Refrigerant crosses our condenser eight times, and this part makes two of those crossings. Four are used in each unit, so 6,000 a year.

The condenser is a stack of aluminium fins between two steel end plates, whose outer faces are 66.5 mm either side of its centre plane. Fins and plates have 8 mm holes, 25 mm apart. The part goes in from one side and is expanded to grip the fins.

On the opposite side, tubes of 6.35 mm outside diameter are brazed into its open ends. They reach in to 66 mm or less from the centre plane and need at least 8 mm of overlap. On the entry side the cabinet leaves 35 mm beyond the end plate.

Inside are R134a and ester oil at up to 18 bar. Heat must pass easily from the refrigerant to the fins.

One tube bent into a U makes both crossings and leaves its open ends on the same side. Separate straight tubes would need another bend and two more brazed joints for each pair.

Copper carries the heat well, brazes easily and is soft enough to be expanded into the fins. The tube is 7.8 mm outside with a 0.8 mm wall. Once expanded, its 6.5 mm bore takes the 6.35 mm tubes with 0.15 mm for solder, so no separate sockets are needed. The wall is then 0.77 mm, and at 18 bar it carries 1.8 × 6.5 / (2 × 0.77) = 7.6 MPa.

A tube 8 mm outside would have no clearance to slide through the 8 mm holes, and expanding it would open a 6.5 mm bore too wide for the brazed joints. At 7.8 mm there is 0.2 mm for sliding in. The 6.2 mm bore is then expanded to 6.5 mm, right out to the open ends; that brings the outside to about 8.04 mm, so it grips the fins. The open ends are held meanwhile, so that the legs keep their length. Left free, they would shorten by about 2%, nearly 3 mm, and the tubes brazed into them would overlap by only about 5 mm.

The bend's radius is 12.5 mm, fixed by the 25 mm between holes; that is 1.6 diameters, which a tube bender can manage.

Each leg is straight for 143 mm. The open ends reach 74 mm from the centre plane, which gives the 8 mm overlap. On the other side the bend begins 2.5 mm outside the end plate, so only straight tube lies in the holes.

CAD program (FreeCAD, mm):

```python
"""Hairpin, drawn as bent, before its legs are expanded into the fins.

The origin is the centre of the lower open end, 74 mm from the condenser's centre plane; x runs along the legs toward the bend, z up.
"""

import FreeCAD as App
import Part
from FreeCAD import Vector

COIL_D = 7.8  # slides through 8 mm holes
COIL_WALL = 0.8  # the 6.2 mm bore is expanded to 6.5 mm in place
ROW_PITCH = 25
HAIRPIN_L = 143
leg = HAIRPIN_L
d = COIL_D
wall = COIL_WALL

outer = Part.Wire(Part.makeCircle(d / 2, Vector(0, 0, 0), Vector(1, 0, 0)))
inner = Part.Wire(Part.makeCircle(d / 2 - wall, Vector(0, 0, 0), Vector(1, 0, 0)))
ring = Part.makeFace([outer, inner], "Part::FaceMakerBullseye")

lower = ring.extrude(Vector(leg, 0, 0))
bend = ring.translated(Vector(leg, 0, 0)).revolve(
    Vector(leg, 0, ROW_PITCH / 2), Vector(0, -1, 0), 180
)
upper = lower.translated(Vector(0, 0, ROW_PITCH))

result = lower.multiFuse([bend, upper]).removeSplitter()
Part.show(result)
```
